Design the foot that a small robot both stands and drives on. It goes on a plain 2 mm motor shaft that leans 45 degrees from the vertical and ends 17.5 mm from the motor's front face; a 6.2 mm boss fills the first 2 mm. The foot's tip must lie 19 to 20 mm from that face and roll 7.5 to 9.5 mm along a smooth table per turn. It has to pass the motor's 1.5 mN·m stall torque, take 15 N straight up from the table when a child leans on the robot, and go on by hand. The brushes close by give off some ozone. The yearly need is 10,000.

Grip, a push fit and ozone point to silicone, here 60 Shore A; natural rubber kept stretched on a shaft would crack.

The tip is a hemisphere of 1.9 mm radius. At 45 degrees it touches the table 1.9 × sin 45° = 1.34 mm off the axis, which gives 8.4 mm per turn. The 1.7 mm bore stretches 18 % over the shaft. I estimate that it holds 12 N·mm, eight times the stall torque, which a twist test should confirm.

The blind bore is 11.8 mm deep and leaves 1.7 mm of rubber beyond the shaft's end. With 13.5 mm in all, the tip lies 19.2 mm from the motor and the open end stays 3.7 mm clear of the boss. A 0.3 mm lead-in helps it on. The shape has no undercut, so a two-part mould that parts where the open end's rounding begins is enough.

The model, in CadQuery:

```python
"""Shaft cap. Its open end lies on z = 0, 5.7 mm from the motor's front face; the tip points to +z, away from the motor."""

import cadquery as cq

SHAFT_OUT = 17.5
CAP_D = 3.8
CAP_L = 13.5
CAP_GAP = 5.7  # from the motor's front face to the open end
CAP_BORE = 1.7  # stretched 18 % over the shaft, where it holds 12 N mm
CAP_EDGE_R, CAP_LEAD_IN = 0.5, 0.3

deep = SHAFT_OUT - CAP_GAP
cap = (
    cq.Workplane("XZ")
    .moveTo(0, CAP_L)
    .lineTo(0, deep)
    .lineTo(CAP_BORE / 2, deep)
    .lineTo(CAP_BORE / 2, CAP_LEAD_IN)
    .lineTo(CAP_BORE / 2 + CAP_LEAD_IN, 0)
    .lineTo(CAP_D / 2 - CAP_EDGE_R, 0)
    .tangentArcPoint((CAP_D / 2, CAP_EDGE_R), relative=False)
    .lineTo(CAP_D / 2, CAP_L - CAP_D / 2)
    .tangentArcPoint((0, CAP_L), relative=False)
    .close()
    .revolve(360, (0, 0), (0, 1))
)

result = cap
```
